- Rear wall of a pallet truck's welded battery box. The lift cylinder pushes the whole load frame up through it.
- Datum: the box's middle, and the underside of its floor. Side walls stand 358.65 mm each way; the box is 669 mm high.
- On the rear face, lugs hold the cylinder's pin 456 mm up and a link's pin 536 mm up, both 35.65 mm behind the face. The cylinder pushes up with 35.3 kN.
- Seats for two console posts butt against the front face, from 281 mm outward and 650 to 669 mm up.
- Two 12 mm battery cables cross to the rear 653 mm up.
- On the rear, 190 mm left: a connector on two M6 screws, 447 and 473 mm up, and a cable clamp on one M8, 369 mm up.
- A wiring bundle with a 24 mm grommet passes 336 mm right, 511 mm up.
- 60 a year.

The cylinder's push acts 35.65 mm behind the plate's rear face, and so 42 mm behind its middle plane. It bends the plate out of its plane with 35.3 kN x 42 mm = 1.48 kN m. Thickness counts most against that, and the plate is 12.7 mm S355.

It spans the full 717 mm between the side walls. Its lower edge lies level with the floor's underside, so that the floor butts against its face.

The top is stepped. At both ends it rises to the full 669 mm, to back the post seats. Between them it stops at 611 mm, which leaves about 35 mm under the battery cables. The inner corners of the step have a 10 mm radius.

The plate is flat, so one laser program cuts the outline and the grommet's hole. The three thread holes, which the program draws at their full 6 and 8 mm, are drilled 5 and 6.8 mm and tapped: 5 mm is too small for a clean laser cut through 12.7 mm. The connector and the clamp screw into threads in the plate itself, which is thick enough to need no nuts inside, where the battery stands.

CAD program (CadQuery, mm):

```python
"""Box back, drawn flat as seen from the rear.

x = 0 is the box's middle, and the underside of its floor lies at y = 278.65. z runs from the front face, at 0, to the rear face.
"""

import cadquery as cq

T6 = 6.35
T13 = 12.7
HALF = 365  # half the width over the walls
POST = 44.45
BOX_TOP = 948
BOX_FLOOR = 285
BACK_TOP = 890
BOX_IN = HALF - T6
LID_HALF = 278
SEAT_X = LID_HALF + 3

POST_X = BOX_IN - POST / 2
POST_HOLES = (790, 1600)
PLUG_SCREWS = [(0, -55), (0, -29.6)]
PLUG_AT = (-190, 781)
CABLE_CLAMP = (-190, 648)

back = (
    cq.Workplane("XY")
    .polyline([
        (BOX_IN, BOX_FLOOR - T6),
        (BOX_IN, BOX_TOP),
        (SEAT_X, BOX_TOP),
        (SEAT_X, BACK_TOP),
        (-SEAT_X, BACK_TOP),
        (-SEAT_X, BOX_TOP),
        (-BOX_IN, BOX_TOP),
        (-BOX_IN, BOX_FLOOR - T6),
    ])
    .close()
    .extrude(T13)
    .edges("|Z and (not (<Y or >Y))")
    .fillet(10)
)

back = (
    back.faces(">Z").workplane(origin=(0, 0, 0))
    .pushPoints([(POST_X, POST_HOLES[0])]).hole(24)
    .pushPoints([(PLUG_AT[0], PLUG_AT[1] + z) for _, z in PLUG_SCREWS]).hole(6)
    .pushPoints([CABLE_CLAMP]).hole(8)
)

result = back
```
